A toothed belt turns a wafer arm's elbow through a hub on a fixed post. One of two arms works in vacuum.

- Datum: the forearm's underside, which rests on the hub. Depths run downward.
- The forearm's floor is 4 mm thick, with three countersunk M3 holes on a 22 mm circle.
- The post carries two matched angular-contact bearings, 8 x 16 x 5 mm, back to back, at 0 to 5 and 13 to 18 mm. An 8 mm spacer separates their inner rings.
- To tighten the belt, the post slides up to 0.5 mm either way along the upper arm; a screw then locks it.
- The upper arm's floor lies at 19 mm. Its lid, from 2 to 6 mm, has a 34 mm hole round the hub.
- Belt: HTD 3M, 6 mm wide, at 9.5 to 15.5 mm, from a 66-tooth pulley with a rim below. It must turn the elbow at 2:1, and is in place before the hub.
- Swing 173°, torque 3 N m at most, little wear dust.
- Quantity: 120 a year.

A 2:1 ratio from 66 teeth asks for 33, which makes the hub 30.76 mm across its teeth. Pulley, bearing housing and forearm seat are one piece, so no joint between them can slip and put the blade out of line.

The teeth fill the lower 9 mm. Above them the body widens to 32.76 mm, and this step is the belt's upper rim. The large pulley has the lower one. With no rim at its foot, the hub drops straight into the waiting belt. It clears the lid's hole by 0.6 mm all round with the post in mid-travel, but by only 0.1 mm on one side with the post at either end. Check this gap once the belt is tight.

Each end has a 15.994 mm bearing seat, 5 mm deep, for a light press. The 8 mm shoulder between them is as long as the inner spacer, so clamping the inner rings closes the pair to its preload.

Three M3 threads, 8 mm deep, hold the forearm. They are blind, so the vacuum arm takes vented screws, which let the trapped air out. At 3 N m each screw takes 3000 / 11 / 3 = 91 N.

6061 keeps the moving elbow light. Hard anodising protects the milled teeth from belt wear. The whole bore, with its shoulder, and the threads must be masked: a 0.05 mm coat, half of it build-up, would narrow the seats by 0.05 mm, eight times their press, and lengthen the shoulder as much.

The model, in build123d:

```python
"""Elbow hub. z = 0 is its foot, 18 mm below the forearm's underside, and z points up."""

import math
from build123d import *

BEARING_PRESS = 0.006  # interference of a small ball bearing in its seat
Z = Vector(0, 0, 1)
XY = Plane.XY
CUT = Mode.SUBTRACT
CENTRE = [(0, 0)]


def disc(d, w0, w1, at=CENTRE, on=XY, mode=Mode.ADD):
    """Circles about the given points, extruded from w0 to w1."""
    with BuildSketch(on.offset(min(w0, w1))) as sketch:
        with Locations(*at):
            Circle(d / 2)
    extrude(sketch.sketch, abs(w1 - w0), dir=on.z_dir, mode=mode)


def holes(d, w0, w1, at=CENTRE, on=XY):
    disc(d, w0, w1, at, on, CUT)


def outline(points, on=XY, r=0, grow=0):
    """A closed polygon with corners of radius r, grown all round."""
    with BuildSketch(on) as sketch:
        with BuildLine():
            Polyline(*points, close=True)
        make_face()
        if r:
            fillet(sketch.vertices(), r)
        if grow:
            offset(amount=grow)
    return sketch.sketch


def turned(profile, on=XY, mode=Mode.ADD):
    """A profile of (radius, height) revolved about a plane's normal."""
    section = Plane(on.origin, on.x_dir, -on.y_dir)
    revolve(outline(profile, section), Axis(on.origin, on.z_dir), mode=mode)


def circle(d, count, start=0):
    turns = [math.radians(start + 360 * k / count) for k in range(count)]
    return [(d / 2 * math.cos(a), d / 2 * math.sin(a)) for a in turns]


BEARINGS = {"608": (8, 22, 7), "688AC": (8, 16, 5), "6803": (17, 26, 5), "6007": (35, 62, 14)}
ELBOW_SCREWS = circle(22, 3)
UPPER_Z = 62
UPPER_FLOOR = 3
FORE_Z = 84
BELT_PITCH = 3
PITCH_LINE = 0.38
TOOTH_GAP, TOOTH_DEPTH, TEETH_L, PULLEY_RIM = 2, 1.25, 9, 1  # each pulley has one rim, on opposite sides of the belt
HUB_TEETH = 33
SEAT_688, SEAT_6803 = ((BEARINGS[size][1] - BEARING_PRESS) / 2 for size in ("688AC", "6803"))  # radii


def pulley_r(teeth):
    """Over the teeth."""
    return round(teeth * BELT_PITCH / math.tau - PITCH_LINE, 2)


def belt_grooves(teeth, w0):
    with BuildSketch(XY.offset(w0)) as sketch:
        with PolarLocations(pulley_r(teeth), teeth):
            SlotOverall(2 * TOOTH_DEPTH, TOOTH_GAP)
    extrude(sketch.sketch, TEETH_L, dir=Z, mode=CUT)


length, r = FORE_Z - UPPER_Z - UPPER_FLOOR - 1, pulley_r(HUB_TEETH)
with BuildPart() as part:
    turned([(SEAT_688, 0), (r, 0), (r, TEETH_L), (r + PULLEY_RIM, TEETH_L), (r + PULLEY_RIM, length), (SEAT_688, length), (SEAT_688, length - 5), (7, length - 5), (7, 5), (SEAT_688, 5)])
    belt_grooves(HUB_TEETH, 0)
    holes(3, length - 8, length, ELBOW_SCREWS)

result = part.part
```
